The oil of a pressure washer pump is changed through a port in its rear cover, and this part closes it.
- The port lies horizontally, below the oil level. From its face inward it has a plain 15 mm bore, 3 mm deep with a lead-in, then an M14 × 1.5 thread. The cover is 12 mm thick here, and nothing may stand out inside.
- The face round the port is 22 mm across, and a spanner must have room on it.
- It must seal hot oil without pressure, through vibration and many oil changes, without a new seal each time.
- The cover is cast aluminium, used outdoors and wet.
- 8,000 a year.

A flat copper ring would do the sealing, but it should be renewed at every oil change. I let an O-ring seal in the port's plain mouth instead. The plug's thread relief, 11.8 mm across and 3 mm long, is also its groove. Between that and the 15 mm bore there is 1.6 mm for a 2 mm cord, a squeeze of 20%. The hexagon bears on the cover's face, so tightening does not crush the ring.

The plug is turned from 17.46 mm hexagon brass bar, C360, in one chucking. Brass cuts quickly and does not rust. The corners measure 20.2 mm and stay inside the 22 mm face. The shank is 10 mm long, 2 mm short of the cover's inner face, with 6 mm of full thread. The head is 6 mm high for the spanner.

CAD program (CadQuery, mm):

```python
"""Drain plug."""

from math import cos, radians, tan
import cadquery as cq

M14 = (14, 1.5)
NECK = 3
NECK_UNDER = 2.2


def plug_end(thread, length, nose=0):
    """Corners of a thread with its relief, below a shoulder at z = 0; a plain nose may lead it."""
    d = thread[0]
    lead = [(d - 3, -length), (d - 3, nose - length)] if nose else []
    return [*lead, (d - 2, nose - length), (d, nose + 1 - length), (d, -NECK), (d - NECK_UNDER, -NECK), (d - NECK_UNDER, 0)]


def hex_head(flats, z0, z1, corners=1.16, under=0.98):
    """Corners of a hexagon's turned outline, chamfered at both ends."""
    rise = flats / 2 * tan(radians(30))
    return [(under * flats, z0), (corners * flats, z0 + (corners - under) * rise), (corners * flats, z1 - (corners - 0.98) * rise), (0.98 * flats, z1)]


def hex_plug(thread, length, flats, high, nose=0):
    """Corners of a plug that bears on the whole underside of its hexagon."""
    return [*plug_end(thread, length, nose), *hex_head(flats, 0, high, under=1.1)]


DRAIN_HEX, DRAIN_L = 17.462, 10
DRAIN_PLUG = hex_plug(M14, DRAIN_L, DRAIN_HEX, 6)

outside = [(d / 2, z) for d, z in DRAIN_PLUG]
hexagon = cq.Workplane("XY").polygon(6, DRAIN_HEX / cos(radians(30))).extrude(200, both=True)

result = (
    cq.Workplane("XZ")
    .polyline([(0, outside[0][1]), *outside, (0, outside[-1][1])])
    .close()
    .revolve(360, (0, 0, 0), (0, 1, 0))
    .intersect(hexagon)
)
```
